Between the two stages of a small planetary gearbox, one piece must take torque from the first carrier and drive three planets of the second stage.

The datum is the carrier's front face. The carrier is 3.8 mm thick and has a hexagon hole, 5 mm across flats. The planets have 18 teeth, module 0.4, 20°; their axes lie 7.2 mm from the centreline, and their teeth run from 0.7 to 6.7 mm ahead of the datum. The ratio from this piece to the planets' carrier is 4 to 1 with a fixed 54-tooth ring.

A sliding spindle comes as close as 7.4 mm ahead. The end of the motor shaft lies 4.4 mm behind. The carrier floats along the axis by 0.5 mm in all, and neither may be touched.

Peak torque is 0.4 N m, at up to 4,000 rpm, both ways, greased. Make 1,000 a year.

A ratio of 4 to 1 with a 54-tooth ring needs 54 / 3 = 18 teeth. At 0.4 N m each of the three meshes carries 400 / (3 x 3.6) = 37 N. Each tooth meets a planet more than twice in every turn, so they are hobbed in 16MnCr5 and case-hardened.

The toothed part is 6.1 mm long. It ends 1.3 mm short of the spindle, more than the carrier's float, and covers 5.4 mm of the planets' teeth. Its rear face rests on the carrier.

Behind it a hexagon, 4.95 mm across flats and 3.6 mm long, carries the torque by its shape. The 0.05 mm of play leaves room for retaining compound. The hexagon ends inside the carrier, 0.8 mm from the motor shaft. Its corners are turned to 5.7 mm, below the teeth's 6.2 mm root circle, so the hob can run out over it.

The model, in CadQuery:

```python
"""Sun. z = 0 is the front end of its teeth, and z runs toward the motor; the datum, the carrier's front face, lies at z = SUN_FACE, 6.1 mm.

X_... are stations along the centreline, rising toward the motor; X_FIRST_PLATE is that of the datum.
"""

import math
import cadquery as cq

LEAD = 0.3  # lead-in chamfers
MODULE, PRESSURE_ANGLE, BACKLASH = 0.4, 20, 0.05
TEETH = 18
GEAR_D = MODULE * (TEETH + 2)
OUTPUT_PLATE_T = 4.6
WIDE_FACE = 6
END_PLAY = 0.1
WASHER_T = 0.3
X_OUTPUT_PLATE = 71
X_WIDE = X_OUTPUT_PLATE + OUTPUT_PLATE_T + END_PLAY
X_FIRST_PLATE = X_WIDE + WIDE_FACE + WASHER_T + 4 * END_PLAY
X_SUN = X_WIDE + 0.6
SUN_FACE = X_FIRST_PLATE - X_SUN
SUN_HEX_L = 3.6
SUN_AF = 5
HEX_BLANK_D = 5.7
BOND_PLAY = 0.05  # across the flats, for retaining compound


def polar(radius, angle):
    return radius * math.cos(math.radians(angle)), radius * math.sin(math.radians(angle))


def rod(d, length, lead=LEAD):
    """Profile of a plain round with both ends chamfered."""
    return [(d - 2 * lead, 0), (d, lead), (d, length - lead), (d - 2 * lead, length)]


def turned(outside):
    """Solid round piece about z, from its outside profile."""
    profile = [(0, outside[0][1])] + [(d / 2, z) for d, z in outside] + [(0, outside[-1][1])]
    return cq.Workplane("XZ").polyline(profile).close().revolve(360, (0, 0), (0, 1))


def gear_outline(teeth, inner_d, outer_d, thicker):
    """Involute outline, with a radial foot to each flank inside the base circle."""
    pitch_r = MODULE * teeth / 2
    base_r = pitch_r * math.cos(math.radians(PRESSURE_ANGLE))
    inner_r, outer_r = inner_d / 2, outer_d / 2

    def involute(r):
        a = math.acos(min(base_r / r, 1))
        return math.tan(a) - a

    def half(r):
        return math.degrees((math.pi * MODULE / 2 + thicker) / (2 * pitch_r) + involute(pitch_r) - involute(r))

    foot, pitch, tip = half(base_r), half(pitch_r), half(outer_r)
    step = 360 / teeth
    outline = cq.Workplane("XY").moveTo(*polar(inner_r, -foot))
    for k in range(teeth):
        at = k * step
        outline = (
            outline.lineTo(*polar(base_r, at - foot))
            .threePointArc(polar(pitch_r, at - pitch), polar(outer_r, at - tip))
            .threePointArc(polar(outer_r, at), polar(outer_r, at + tip))
            .threePointArc(polar(pitch_r, at + pitch), polar(base_r, at + foot))
            .lineTo(*polar(inner_r, at + foot))
            .threePointArc(polar(inner_r, at + step / 2), polar(inner_r, at + step - foot))
        )
    return outline.close()


SPUR = (TEETH, MODULE * (TEETH - 2.5), GEAR_D, -BACKLASH)


def gear_blank(face):
    return rod(GEAR_D, face, 0.2)


SUN_L = SUN_FACE + SUN_HEX_L
SUN_BLANK = gear_blank(SUN_FACE) + [(HEX_BLANK_D, SUN_FACE), (HEX_BLANK_D, SUN_L - 0.5), (HEX_BLANK_D - 1, SUN_L)]

sun_hex = (
    cq.Workplane("XY")
    .workplane(offset=SUN_FACE)
    .polygon(6, (SUN_AF - BOND_PLAY) / math.cos(math.radians(30)))
    .extrude(SUN_HEX_L)
)

result = gear_outline(*SPUR).extrude(SUN_FACE).union(sun_hex).intersect(turned(SUN_BLANK))
```
